- Job: hold two upright 1.5 mm plates of a small racing aircraft at a fixed distance, inner faces 36 mm apart.
- Each plate has a 3.2 mm hole on the common axis. An M3 screw or stud enters from outside at each end and reaches 4.5 mm past the plate's inner face.
- The screws are tightened to 0.6 N m, about 1,000 N of pull. Some studs also carry light plastic covers.
- The pieces can be seen from outside, and live outdoors in dust and grass.
- Weight counts.
- 18,000 a year.

The length is fixed at 36 mm, so what remains is the section and the ends. I take 5 mm round bar: it leaves 1 mm of wall round an M3 thread, where 4 mm bar would leave half that. Aluminium 6061-T6 keeps it light and anodises well; I colour it red because it shows.

At 18,000 a year it is a plain turning job from drawn bar, with no second diameter. Each end is drilled 9 mm and tapped 7 mm deep, so a screw reaching 4.5 mm clamps the plate before it runs out of thread. That engagement is one and a half diameters, enough for 1,000 N in aluminium. The middle 18 mm stays solid. A 0.3 mm chamfer takes the sharp edge off the faces that bear on the plates.

The part in CadQuery (millimetres):

```python
"""Post."""

import cadquery as cq

BAY = 36  # between the side plates
POST_D = 5
POST_THREAD = 7
POST_DRILL = 9
POST_CHAMFER = 0.3

post = (
    cq.Workplane("XY")
    .circle(POST_D / 2)
    .extrude(BAY)
    .edges("%CIRCLE")
    .chamfer(POST_CHAMFER)
)
for end in ("<Z", ">Z"):  # M3 at each end
    post = post.faces(end).workplane().cboreHole(2.5, 3, POST_THREAD, depth=POST_DRILL)

result = post
```
